A fan tray is released by squeezing two flexible arms between finger and thumb, and each arm needs a comfortable pad at its end. The arm ends in a tongue 14 mm high, 2.1 mm thick and 6 mm long; the datum is the root of the tongue's inner face. Behind it the arm, about 2.6 mm thick, turns 17° toward the inside and carries a catch on its inner face, 3 mm wide and 0.9 mm high, with its holding edge 4.2 mm behind the datum. The switch's face lies 9 mm behind the datum, and there is 10 mm of room outward. Expect a squeeze of 10 N and a pull of 25 N along the tongue, in 60 °C air. The pad goes on by hand, without tools, and 120,000 are needed a year.

Two things can go wrong with a pushed-on pad: it rattles, or it comes off in the hand. I treat them separately.

Against rattle, the socket is 0.15 mm thicker than the tongue, and six small ribs inside it crush by 0.045 mm each. Against the 25 N pull, a tab 1.2 mm thick runs back along the arm, and its window snaps over the catch. Slits beside the tab run 5.2 mm into the body, giving it about 9.7 mm to bend: 1.5 x 1.2 x 0.75 / 9.7² = 1.4% strain, once, at assembly. The two strips beside the window carry 25 / (2 x 2 x 1.2) = 5 MPa.

The material is PC-ABS V0, moulded with one slide for the socket. The pad is 22 mm high at the rear and 20 mm at the front, with a 17 mm dish, 0.8 mm deep, for the fingertip. A lip continues back over the arm's outer face and ends short of the switch.

CAD program (FreeCAD, mm):

```python
"""Latch pad."""

import FreeCAD as App
import Part
from FreeCAD import Vector
from math import atan, cos, degrees, radians, sin, tan

DRAFT = 0.6
SLOPE = tan(radians(DRAFT))
RIB_R = 0.6
CRUSH = 0.045
FRONT_T = 2
ARM_IN = 37.6
ARM_H = 14
KNEE_Z, LEAN = 33.5, 17
KNEE_X = ARM_IN - KNEE_Z * SLOPE
TONGUE_L, TONGUE_T = 6, 2.1
BARB_Z, BARB, BARB_H = 28.8, 0.9, 3
BARB_X = ARM_IN - BARB_Z * SLOPE - BARB
PAD_REAR_H, PAD_H, PAD_FRONT, PAD_OUT, PAD_IN, PAD_R = 22, 20, 13.8, 4.9, -1.3, 2.2
LIP_X, LIP_T, LIP_Z = 40.1, 3, 26  # the lip's inner face, thickness and rear edge, in the arm's x and z
DISH_D, DISH_DEPTH, DISH_X = 17, 0.8, 4.5
TAB_H, TAB_T, TAB_Z, PAD_PLAY, DIMPLE_X, DIMPLE_D = 7.4, 1.2, 26, 0.15, 9, 2.5
SLIT_W, SLIT_END, PAD_RIB_Y = 1, 5.2, 6.5  # slits let the tab spring over its whole length; ribs grip the tongue


def on_pad(x, z):
    """A point of the arm's plan (x outward, z forward) in the pad's axes: along the tongue from the datum, and outward from the tongue's inner face."""
    c, s = cos(radians(LEAN)), sin(radians(LEAN))
    return (z - KNEE_Z) * c - (x - KNEE_X) * s, (x - KNEE_X) * c + (z - KNEE_Z) * s


def prism(points, reach):
    """A profile in x and z, extruded by reach to both sides of y = 0."""
    corners = [Vector(x, -reach, z) for x, z in points]
    return Part.Face(Part.makePolygon(corners + corners[:1])).extrude(Vector(0, 2 * reach, 0))


def crush_rib(length):
    """A round rib along z with a pointed nose at z = 0."""
    points = [(0, 0), (RIB_R / 3, 0), (RIB_R, 1), (RIB_R, length), (0, length), (0, 0)]
    profile = Part.Face(Part.makePolygon([Vector(x, 0, z) for x, z in points]))
    return profile.revolve(Vector(0, 0, 0), Vector(0, 0, 1), 360)


def pad_inside():
    """The pad's inner face in plan, from the lip's rear edge to its front."""
    return [on_pad(LIP_X, LIP_Z - 2), on_pad(LIP_X, KNEE_Z - 2), (-0.6, 1), (-0.4, PAD_IN), (PAD_FRONT + 1, PAD_IN)]


def socket_section(x, width, height):
    """A rectangle across the socket, centred on the tongue."""
    y, z, mid = width / 2, height / 2, TONGUE_T / 2
    return Part.makePolygon([
        Vector(x, -y, mid - z), Vector(x, y, mid - z), Vector(x, y, mid + z), Vector(x, -y, mid + z), Vector(x, -y, mid - z),
    ])


def pad_socket():
    """The socket for the tongue, with ribs on all four sides, and the coring beyond its floor."""
    rib, off = crush_rib(TONGUE_L - 0.5), RIB_R - CRUSH
    width, height = ARM_H + 2 * PAD_PLAY, TONGUE_T + PAD_PLAY
    depth = 2 * PAD_FRONT
    flare = 2 * depth * SLOPE
    mouth = Part.makeLoft([
        socket_section(TONGUE_L, width, height),
        socket_section(TONGUE_L - depth, width + flare, height + flare),
    ], True, True)
    core_l = PAD_FRONT - FRONT_T - TONGUE_L
    narrowing = 2 * core_l * SLOPE
    coring = Part.makeLoft([
        socket_section(TONGUE_L, ARM_H - 2, height),
        socket_section(TONGUE_L + core_l, ARM_H - 2 - narrowing, height - narrowing),
    ], True, True)
    socket = mouth.fuse(coring).removeSplitter()

    # each rib's seam faces away from the tongue
    along = Vector(1, 0, 0)
    for side in (-1, 1):
        for y, z, away in (
            (PAD_RIB_Y, -off, Vector(0, 0, -1)),
            (PAD_RIB_Y, TONGUE_T + off, Vector(0, 0, 1)),
            (ARM_H / 2 + off, TONGUE_T / 2, Vector(0, side, 0)),
        ):
            placed = rib.copy()
            placed.Placement = App.Placement(Vector(0.5, side * y, z), App.Rotation(away, along.cross(away), along))
            socket = socket.cut(placed)
    return socket


PAD_TAB = [on_pad(KNEE_X - PAD_PLAY - TAB_T, TAB_Z), (0, PAD_IN), (0, -PAD_PLAY), on_pad(KNEE_X - PAD_PLAY, TAB_Z)]
PAD_WINDOWS = [(on_pad(BARB_X, BARB_Z)[0] - PAD_PLAY, 3.8, -BARB_H / 2 - 0.2, BARB_H / 2 + 0.2),
               *[(-1, SLIT_END, y, y + SLIT_W) for y in (TAB_H / 2, -TAB_H / 2 - SLIT_W)]]

rear, lip = on_pad(LIP_X + LIP_T, LIP_Z)
crease = rear + (PAD_OUT - lip) / tan(radians(LEAN))
ball, socket = (DISH_D ** 2 / 4 + DISH_DEPTH ** 2) / (2 * DISH_DEPTH), pad_socket()


def outline(z):
    """The pad's rounded outline at height z, drafted by 1 degree from its inner face."""
    inset = (z - PAD_IN) * tan(radians(1))
    flank = atan((PAD_REAR_H - PAD_H) / 2 / (PAD_FRONT - rear))
    a = degrees(flank)
    front_corner, rear_corner = (PAD_FRONT - PAD_R, PAD_R), (rear + PAD_R / 2, PAD_R / 2)
    arcs = []
    for (x, r), side, start, end in (
        (front_corner, 1, 0, 90 - a),
        (rear_corner, 1, 90 - a, 180),
        (rear_corner, -1, 180, 270 + a),
        (front_corner, -1, 270 + a, 360),
    ):
        y = PAD_H / 2 + (PAD_FRONT - x) * tan(flank) - r / cos(flank)
        arcs.append(Part.makeCircle(r - inset, Vector(x, side * y, z), Vector(0, 0, 1), start, end))
    edges = []
    for arc, following in zip(arcs, arcs[1:] + arcs[:1]):
        edges += [arc, Part.makeLine(arc.valueAt(arc.LastParameter), following.valueAt(following.FirstParameter))]
    return Part.Wire(edges)


# the lip lies along the arm
side = prism([*pad_inside(), (PAD_FRONT + 1, PAD_OUT), (crease, PAD_OUT), on_pad(LIP_X + LIP_T, LIP_Z - 2)], PAD_H)
pad = Part.makeLoft([outline(PAD_IN), outline(PAD_OUT + 1)], True, True).common(side)
rim = [e for e in pad.Edges if e.BoundBox.ZMin > PAD_OUT - 0.01 and e.CenterOfMass.x > crease + 1]
pad = pad.makeFillet(0.6, rim)
pad = pad.cut(Part.makeSphere(ball, Vector(DISH_X, 0, PAD_OUT + ball - DISH_DEPTH), Vector(0, 1, 0)))

# snap tab, with a window for the barb
tab = prism(PAD_TAB, TAB_H / 2)
pad = pad.fuse(tab).cut(socket)
for x0, x1, y0, y1 in PAD_WINDOWS:
    pad = pad.cut(Part.makeBox(x1 - x0, y1 - y0, PAD_OUT, Vector(x0, y0, TONGUE_T / 2 - PAD_OUT)))
pad = pad.cut(Part.makeSphere(DIMPLE_D, Vector(DIMPLE_X, 0, PAD_IN - DIMPLE_D * cos(radians(30))), Vector(0, -1, 0)))

result = pad.removeSplitter()
Part.show(result)
```
